A lamp head hangs on a round stem. Two equal pieces, one on each side, grip that stem between steel plates 9.6 mm apart. Design that piece.

Datum: the clamp bolt, M4, at mid-gap. The stem's neck is 6 mm across, crosses 6.2 mm below the bolt, and is free over 13.4 mm between shoulders, centred under it. A lug on the neck, 5 mm along the stem, 3 mm thick and reaching 4.3 mm from its axis, points down. It must stop the stem's roll at 90 degrees each way. A fixed post comes within 6.9 mm of the bolt; seen from the tilting clamp, its centre never drops below the bolt.

One bolt setting must hold tilt about the bolt (0.24 N m) and roll about the stem (0.09 N m). Expect 230 N on the bolt in use and 1,000 N from a strong hand. 120,000 a year.

It is a small, hard-pressed shape with a groove, a slot and a key, so I die cast it in zinc, then tumble and nickel plate it.

Each half is 4.8 mm thick and 13 mm long, which leaves 0.2 mm at each shoulder. Round the bolt its radius is 6.5 mm, clear of the post. The halves touch only at a heel above the bolt; below that, each is cut back 0.25 mm. So the bolt works as a lever: of 230 N, 230 × 5.25 / 11.45 = 105 N reaches the stem. Roll friction is 2 × 0.2 × 105 × 3 = 126 N mm, over the 90 needed.

The groove is half round and slightly wide, so it presses with its crown and does not wedge the lips apart. At 1,000 N the stem takes 460 N, and the lips are weakest at the top of the lug's slot: 460 × 1.5 / 5.8 = 120 MPa, against a yield of some 220.

A 5.8 mm slot gives the lug room, and its top edge stops it at 90°. A peg and a socket key the two halves.

The part in FreeCAD (millimetres):

```python
"""Friction block. Half of the clamp: its groove grips the stem, its heel bears on the other half."""

import FreeCAD as App
import Part
from FreeCAD import Vector
from math import radians, tan

TUBE = 8
HOLE_M4 = 4.3
WASHER_T = 0.8
GAP = TUBE + 2 * WASHER_T
STEM_DROP = 6.2
STEM_NECK = 6
BLOCK_L, BLOCK_SPLIT, SEAT_PLAY, LUG_W, LUG_T = 13, 0.25, 0.1, 5, 3
PEG_D, PEG_L, PEG_AT = 1.8, 2, 2.9


def stem_seat():
    """The friction block's groove: half round, it presses the stem's neck with its crown, so that the bolt's pull doesn't spread its lips."""
    return Part.makeCylinder(
        STEM_NECK / 2 + SEAT_PLAY,
        BLOCK_L + 2,
        Vector(BLOCK_L / 2 + 1, -STEM_DROP, -SEAT_PLAY),
        Vector(-1, 0, 0),
    )


r, low = BLOCK_L / 2, -STEM_DROP - 4.5
draft = GAP / 2 * tan(radians(1))  # what each wall loses over the block's height

# round head, straight flanks, and a heel between two rounded corners
head = Part.makeCone(r, r - draft, GAP / 2, Vector(0, 0, 0), Vector(0, 0, 1), 180)
flanks = Part.Face(
    Part.makePolygon(
        [
            Vector(-r, 0, 0),
            Vector(r, 0, 0),
            Vector(r - draft, 0, GAP / 2),
            Vector(-r + draft, 0, GAP / 2),
            Vector(-r, 0, 0),
        ]
    )
).extrude(Vector(0, low + 1, 0))
heel = Part.Face(
    Part.makePolygon(
        [
            Vector(1 - r, low + 1, 0),
            Vector(1 - r, low, 0),
            Vector(1 - r, low + draft, GAP / 2),
            Vector(1 - r, low + 1, GAP / 2),
            Vector(1 - r, low + 1, 0),
        ]
    )
).extrude(Vector(2 * (r - 1), 0, 0))
corners = []
for x, angle in ((r - 1, -90), (1 - r, 180)):
    corner = Part.makeCone(1, 1 - draft, GAP / 2, Vector(0, 0, 0), Vector(0, 0, 1), 90)
    corner.rotate(Vector(0, 0, 0), Vector(0, 0, 1), angle)
    corner.translate(Vector(x, low + 1, 0))
    corners.append(corner)
block = flanks.multiFuse([head, heel] + corners).removeSplitter()

# the stem's lug swings in this slot
sections = []
for z, grow in ((0, 0), (GAP / 2, draft)):
    x = (LUG_W + 0.8) / 2 + grow
    y = LUG_T / 2 - STEM_DROP + grow
    sections.append(
        Part.makePolygon(
            [
                Vector(-x, y - BLOCK_L, z),
                Vector(x, y - BLOCK_L, z),
                Vector(x, y, z),
                Vector(-x, y, z),
                Vector(-x, y - BLOCK_L, z),
            ]
        )
    )
slot = Part.makeLoft(sections, True, True)
bore = Part.makeCone(HOLE_M4 / 2, HOLE_M4 / 2 + draft, GAP / 2)
split = Part.makeBox(
    2 * BLOCK_L, 2 * BLOCK_L, BLOCK_SPLIT, Vector(-BLOCK_L, r - 2.5 - 2 * BLOCK_L, 0)
)
block = block.cut(slot).cut(bore).cut(split)

# a peg and a socket key the halves together
peg = Part.makeCone(
    PEG_D / 2 - 0.05, PEG_D / 2, PEG_L, Vector(PEG_AT, PEG_AT, BLOCK_SPLIT - PEG_L)
)
socket = Part.makeCone(
    PEG_D / 2 + 0.14, PEG_D / 2 + 0.09, PEG_L, Vector(-PEG_AT, PEG_AT, BLOCK_SPLIT)
)
block = block.fuse(peg).cut(socket).cut(stem_seat())

result = block.removeSplitter()
Part.show(result)
```
